- Carries the pivot and spring of a rocker that holds a grinder's table down on its ball guides.
- Datum: the pivot's axis; x toward the rocker's tail, z up, in mm.
- Rocker: 16 thick, on a 6 mm pin. Its underside lies at z −6.5, from x −34 to 85, and its corners there are rounded to a radius of 4. Stop it within 5° nose down and 2° tail down.
- Spring: upright at x 75, 11 in diameter, its foot at z −15. It gives 222 N in work and 307 N with the tail on its stop.
- The nose's roller, at x −25, makes the pivot pull upward with four times the spring's force.
- Seat: flat at z −17, x −56 to 111; 14 of cast iron, which may be tapped.
- Room: y −15.5, where a bar slides past, to 19.5; z up to 25.
- Oil and some grit. 200 a year.

One piece takes pivot, spring and stops, so their forces close within it and the bed's screws hold only the difference.

It is a sole 155 x 28 x 8 mm with two cheeks, each 5.8 mm thick. The slot between them is 16.4 mm wide and guides the 16 mm rocker with 0.2 mm on each side. The sole's top lies 2.5 mm under the rocker and stops it at about 1.75° tail down and 4.8° nose down. The spring stands in a seat 12 mm wide and 6 mm deep, and can't slip out.

Two M6 screws sit beyond the rocker's ends, at x −43 and 98, so a key reaches them from above with the rocker fitted.

With 1,228 N at the pivot, the sole bends most beside the cheeks: (803 × 53 − 1,228 × 10) / 299 mm³ = 101 MPa. Mild steel bears that. The foot is milled from a block, and the pin's hole is drilled through both cheeks at once.

CAD program (CadQuery, mm):

```python
"""Rocker foot. Two cheeks on a sole, which stops the rocker both ways; the origin is on the pivot"""

import cadquery as cq

ROCKER_T = 16
ROCKER_PIN_D = 6
ROCKER_FOOT_X, ROCKER_FOOT_W, ROCKER_FOOT_Z, ROCKER_FOOT_HOLES, ROCKER_PLAY = (-50, 105), 28, (-17, -9), [(-43, 0), (98, 0)], 0.4
ROCKER_SPRING_X = 75
ROCKER_SPRING_Z = (-15, 9)
ROCKER_SPRING_SEAT = 12

CLEAR = {4: 4.5, 5: 5.5, 6: 6.6, 8: 9, 10: 11, 12: 13.5}

x0, x1 = ROCKER_FOOT_X
sole, top = ROCKER_FOOT_Z

cheeks = (
    cq.Workplane("XY", origin=(0, 0, top))
    .rect(20, ROCKER_FOOT_W)
    .extrude(6.5 - top)
    .cut(cq.Workplane("XY", origin=(0, 0, top)).rect(20, ROCKER_T + ROCKER_PLAY).extrude(6.5 - top))
)
pin = cq.Workplane("XZ").circle(ROCKER_PIN_D / 2).extrude(ROCKER_FOOT_W / 2, both=True)

foot = (
    cq.Workplane("XY", origin=((x0 + x1) / 2, 0, sole))
    .rect(x1 - x0, ROCKER_FOOT_W)
    .extrude(top - sole)
    .edges("|Z")
    .fillet(3)
    .union(cheeks)
    .cut(pin)
    .copyWorkplane(cq.Workplane("XY", origin=(0, 0, top)))
    .pushPoints(ROCKER_FOOT_HOLES)
    .hole(CLEAR[6], top - sole)
    .pushPoints([(ROCKER_SPRING_X, 0)])
    .hole(ROCKER_SPRING_SEAT, top - ROCKER_SPRING_Z[0])
)

result = foot
```
